- Honey frames stand on end in a wire pocket. This part keeps the frame's wooden lug from dropping through the pocket's floor.
- Pocket: 45 mm wide and 260 mm long, measured from the sheet at its outer end to a rod at its inner end.
- Floor: nine cross wires, 3 mm thick, centred 25, 53, 81 ... 249 mm from that sheet. The part lies on top of them and starts at the sheet.
- The lug's end measures about 25 mm across the pocket and 10 mm along it, and may stand anywhere.
- Load: one full frame, 30 N, set down by hand.
- Honey must run through, and the floor must rinse clean.
- Headroom is short, so it should be low.
- 3,600 a year.

The gaps between the cross wires are 25 mm and the lug is only 10 mm long, so something must run lengthwise. A perforated sheet would hold honey. Two wires are enough, and one hairpin makes both in a single piece with only one bend to form.

It is stainless 304 wire, 3 mm thick, with its legs 13 mm apart. Along the middle of a 45 mm pocket they lie 16 and 29 mm from one side, so a 25 mm lug always rests on at least one of them.

If one leg carries the whole 30 N midway between cross wires, 28 mm apart, the stress is 30 × 28 / 4 / 2.65 = 79 MPa.

The legs are 250 mm long and the round end brings the reach to 258 mm, so it fills the pocket and still drops in. The open ends are welded to the end sheet, and the legs to three of the cross wires. A wire bender makes it without special tools.

The model, in CadQuery:

```python
"""Floor wire. A hairpin along a pocket's floor, so that a frame's lug can't drop through."""

import cadquery as cq

SHEET_T = 1
WIRE_D = 3
FLOOR_WIRE_L = 250
ZIGZAG = 4.5
WIRE_BEND = ZIGZAG + (SHEET_T + WIRE_D) / 2

path = (
    cq.Workplane("XY")
    .moveTo(0, WIRE_BEND)
    .lineTo(-FLOOR_WIRE_L, WIRE_BEND)
    .threePointArc((-FLOOR_WIRE_L - WIRE_BEND, 0), (-FLOOR_WIRE_L, -WIRE_BEND))
    .lineTo(0, -WIRE_BEND)
)

result = cq.Workplane("YZ").moveTo(WIRE_BEND, 0).circle(WIRE_D / 2).sweep(path)
```
